A drone's lift motor sits on top of a tubular arm that is only 30 mm wide. A seat is needed between them. The datum is the rotor's axis; "inboard" runs along the arm toward the craft's centre.

- Motor: base 63 mm across, four M4 screws on a 30 mm circle at 45 degrees to the arm, entering from below through the arm. A screw head 9.5 mm across sits in the middle, 0.25 mm above the base's face.
- Arm: flat top, ending 23 mm outboard. Sleeved M4 holes on its centre line, 25, 49 and 74 mm inboard.
- The motor's leads enter the arm through a plastic bush. Its flange on the arm's top is 24.4 x 6.8 mm and 3.7 mm high, centred 27.5 mm inboard and 9.5 mm to the left, seen from above and looking outboard. The motor must hold it down.
- Loads: 113 N upward, 3.6 N m about the axis.
- Farm chemicals, daily hosing.
- 80 a year.

The bush's flange sets the thickness: 3.7 mm high, it sits in a 4 mm plate, and the rim of the motor's base crosses it and holds it down. The base doesn't seal it: the flange's inboard 10 mm lie beyond the rim, open to the hose. The plate is 109 x 38 mm, so it backs the base 4 mm further out on each side than the arm does.

The three arm screws hold the plate in place when the motor is taken off. The nearest of them lies only 25 mm from the axis, under a base of 31.5 mm radius, so it has to finish flush. All three are countersunk alike, to 9 mm.

A 12 mm hole on the axis gives the motor's centre screw room. The slot for the bush is 25 x 7.4 mm, 0.3 mm clear all round.

The material is 6061-T6, anodised against the chemicals. The outline, slot and centre hole are laser-cut. The screw holes are drilled, since three of them need a countersink anyway.

The part in CadQuery (millimetres):

```python
"""Motor plate. X is the radius from the craft's centre, with the rotor's axis at x = 500; the underside lies on the arm at z = 0."""

import cadquery as cq

MOTOR_R = 500
CLEAR = {3: 3.4, 4: 4.5, 5: 5.5}  # clearance holes, by screw size
MOUNT_ROOT, MOUNT_TIP, MOUNT_W, MOUNT_T, MOUNT_CORNER = 417, 526, 38, 4, 6
MOUNT_SCREWS, MOUNT_SINK = (426, 451, 475), 9
MOTOR_PCD = 30  # motor face: 4 x M4
LEAD_SLOT, LEAD_SLOT_L, LEAD_SLOT_W, LEAD_Y = 474, 22, 7.4, 9.5  # way of the phase leads and their crimped contacts
LINER_TOE = 3
END_ROOM = 12


plate = (
    cq.Workplane("XY", origin=((MOUNT_ROOT + MOUNT_TIP) / 2, 0, 0))
    .box(MOUNT_TIP - MOUNT_ROOT, MOUNT_W, MOUNT_T, centered=(True, True, False))
    .edges("|Z")
    .fillet(MOUNT_CORNER)
    .faces(">Z")
    .workplane(origin=(0, 0, MOUNT_T))
    .pushPoints([(LEAD_SLOT - LINER_TOE / 2, LEAD_Y)])
    .slot2D(LEAD_SLOT_L + LINER_TOE, LEAD_SLOT_W)
    .cutThruAll()
    .faces(">Z")
    .workplane(origin=(MOTOR_R, 0, MOUNT_T))
    .hole(END_ROOM)
    .faces(">Z")
    .workplane(origin=(MOTOR_R, 0, MOUNT_T))
    .polarArray(MOTOR_PCD / 2, 45, 360, 4)
    .hole(CLEAR[4])
    .faces(">Z")
    .workplane(origin=(0, 0, MOUNT_T))
    .pushPoints([(r, 0) for r in MOUNT_SCREWS])
    .cskHole(CLEAR[4], MOUNT_SINK, 90)
)

result = plate
```
